Inside a servo motor, the earth contact of the circuit board has to be joined to the aluminium frame. The datum is the centre of an M3 screw hole on the frame's rear face.

- The screw clamps this part to the frame under a spring washer 5.6 mm across and 1 mm thick. The screw's head is 2.4 mm high.
- The board lies from 2.0 to 3.6 mm above the frame's face. Its plated hole, 1.5 mm across, is 6.1 mm from the screw, toward the motor's axis. The joint there is soldered from above.
- The surrounding pocket is 5.9 mm wide at its narrowest and 4.3 mm high over the screw.
- The earth wire that feeds the board is 0.5 mm² copper; do not be the weak link in a fault.
- Resin is poured over everything afterwards.
- Make 60,000 a year.

One end is clamped and the other soldered, so the part is a flat eye with a leg that turns up into the board. Half-hard copper C110 takes the bend and solders well. It is blanked from 0.5 mm strip and bent on a multi-slide.

The eye is 5.6 mm across, the size of the washer, with a 3.2 mm hole. With washer and head the pile is 0.5 + 1 + 2.4 = 3.9 mm, inside the 4.3 mm pocket.

The leg is 1 mm wide, so its section is 0.5 mm², the same as the wire's. Brass conducts about a quarter as well as copper, so in a short fault a brass leg of this size would heat nearly four times as fast as the wire, and be the weak link that the brief forbids. The copper leg matches the wire; whether it holds must still be tested. Its diagonal is 1.12 mm, which enters the 1.5 mm hole with room for solder. It rises 4.1 mm, 0.5 mm past the board, for a full fillet. Once in its hole, the leg also stops the eye turning with the screw.

CAD program (CadQuery, mm):

```python
"""Earth tab. The eye lies on z = 0; the leg runs along -x and turns up into the connection board."""

import cadquery as cq

EARTH_R = 29.6
TAB_R, TAB_T, TAB_EYE, TAB_W, TAB_RISE = 23.5, 0.5, 5.6, 1, 4.1  # half-hard copper C110: the leg has the earth wire's section, 0.5 mm2

leg = TAB_R - EARTH_R
outside = leg - TAB_T / 2
inside = leg + TAB_T / 2

tab = (
    cq.Workplane("XZ")
    .moveTo(-2, 0)
    .lineTo(outside + 2 * TAB_T, 0)
    .tangentArcPoint((-2 * TAB_T, 2 * TAB_T))
    .lineTo(outside, TAB_RISE)
    .lineTo(inside, TAB_RISE)
    .lineTo(inside, 2 * TAB_T)
    .tangentArcPoint((TAB_T, -TAB_T))
    .lineTo(-2, TAB_T)
    .close()
    .extrude(TAB_W / 2, both=True)
)
eye = cq.Workplane("XY").circle(TAB_EYE / 2).circle(1.6).extrude(TAB_T)

result = tab.union(eye)
```
